The last pinion of a servo drives an aluminium output wheel of 32 teeth, module 0.5 and profile shift +0.16, at 10.8 mm centres and 3.2 to 1, with 180 N along the line of action at stall. It turns on a fixed 2 mm pin. From its lower face, the output wheel spans 0 to 5 mm, a 2 mm thick steel wheel that brings in 0.46 N·m is pressed on it at 5.35 to 7.35 mm, and a bush face limits it at 7.5 mm. The shop can't grind a bore this small. One goes in each of 20,000 servos a year.

Ten teeth follow from the ratio. Without shift so few would be undercut; +0.5 prevents that and thickens the roots. The tips measure 6.44 mm and the root 4.25 mm, which leaves 1.11 mm of steel round the bore.

The part is 7.45 mm long, so it has 0.05 mm below the bush. It is hobbed from end to end, and over the top 2.1 mm the teeth are turned down to 5.4 mm. That toothed spigot enters the driving wheel and carries 0.46 N·m by shape. The full teeth below are 5.35 mm long and cover the whole width of the output wheel.

16MnCr5, case-hardened, keeps these teeth from wearing, as each meets the load 3.2 times for every turn of the output. The bore is reamed to 2.03 mm before hardening, with the play to absorb its scatter.

The part in build123d (millimetres):

```python
"""Third pinion."""

import functools
import math
from collections import namedtuple
from build123d import *

Teeth = namedtuple("Teeth", "module count shift thinning topping", defaults=[0])
pressure_angle = 20
metal_thinning = 0.02
third_pinion_teeth = Teeth(0.5, 10, 0.5, metal_thinning, 0.03)


def tip_d(teeth):
    return round(teeth.module * (teeth.count + 2 + 2 * teeth.shift) - 2 * teeth.topping, 2)


def root_d(teeth):
    return round(teeth.module * (teeth.count - 2.5 + 2 * teeth.shift), 2)


run_d = 2.03
hub_proud = 0.1
edge_break = 0.1
third_wheel_t, third_pinion_l, third_spigot_d = 2, 7.45, 5.4


def polar(r, angle):
    return r * math.cos(angle), r * math.sin(angle)


def flank(teeth, outer_d=None, steps=4):
    """Radius and half the tooth's angle, up one involute flank."""
    module, count, x, thinning, _ = teeth
    alpha = math.radians(pressure_angle)
    base = module * count / 2 * math.cos(alpha)
    half = (math.pi / 2 + 2 * x * math.tan(alpha) - thinning / module) / count + math.tan(alpha) - alpha
    rolls = [math.sqrt(max((d / 2 / base) ** 2 - 1, 0)) for d in (root_d(teeth), outer_d or tip_d(teeth))]
    rolls = [rolls[0] + (rolls[1] - rolls[0]) * k / steps for k in range(steps + 1)]
    return [(base * math.hypot(1, t), half - t + math.atan(t)) for t in rolls]


@functools.cache
def gear_outline(teeth):
    """A spur gear with a tooth on +x."""
    side, root, pitch = flank(teeth), root_d(teeth) / 2, 2 * math.pi / teeth.count
    (foot, foot_half), (tip, tip_half) = side[0], side[-1]
    edges = []
    for at in (k * pitch for k in range(teeth.count)):
        for way in (-1, 1):
            edges.append(Edge.make_spline([Vector(polar(r, at + way * half)) for r, half in side]))
            if foot > root + 1e-3:
                edges.append(Edge.make_line(polar(root, at + way * foot_half), polar(foot, at + way * foot_half)))
        edges.append(Edge.make_three_point_arc(*(polar(tip, at + way * tip_half) for way in (-1, 0, 1))))
        edges.append(Edge.make_three_point_arc(*(polar(root, at + a) for a in (foot_half, pitch / 2, pitch - foot_half))))
    face = Face(Wire.combine(edges)[0])
    return face if face.normal_at().Z > 0 else -face


def section(*corners):
    """Half of a round piece, as radius and height."""
    return Plane.XZ * Face(Wire.make_polygon([(r, z, 0) for r, z in corners]))


def bored(d, length, mouth=edge_break):
    """A through bore with both mouths broken."""
    r = d / 2
    return section((0, 0), (r + mouth, 0), (r, mouth), (r, length - mouth), (r + mouth, length), (0, length))


teeth = third_pinion_teeth
length = third_pinion_l
spigot_d = third_spigot_d
spigot_l = third_wheel_t + hub_proud
spigot_up = True

r, tip = spigot_d / 2, tip_d(teeth)
waste = [(r - edge_break, 0), (tip, 0), (tip, spigot_l), (r, spigot_l), (r, edge_break)]
with BuildPart() as pinion:
    extrude(gear_outline(teeth), length)
    revolve(section(*((x, length - z if spigot_up else z) for x, z in waste)), Axis.Z, mode=Mode.SUBTRACT)
    revolve(bored(run_d, length), Axis.Z, mode=Mode.SUBTRACT)

result = pinion.part
```
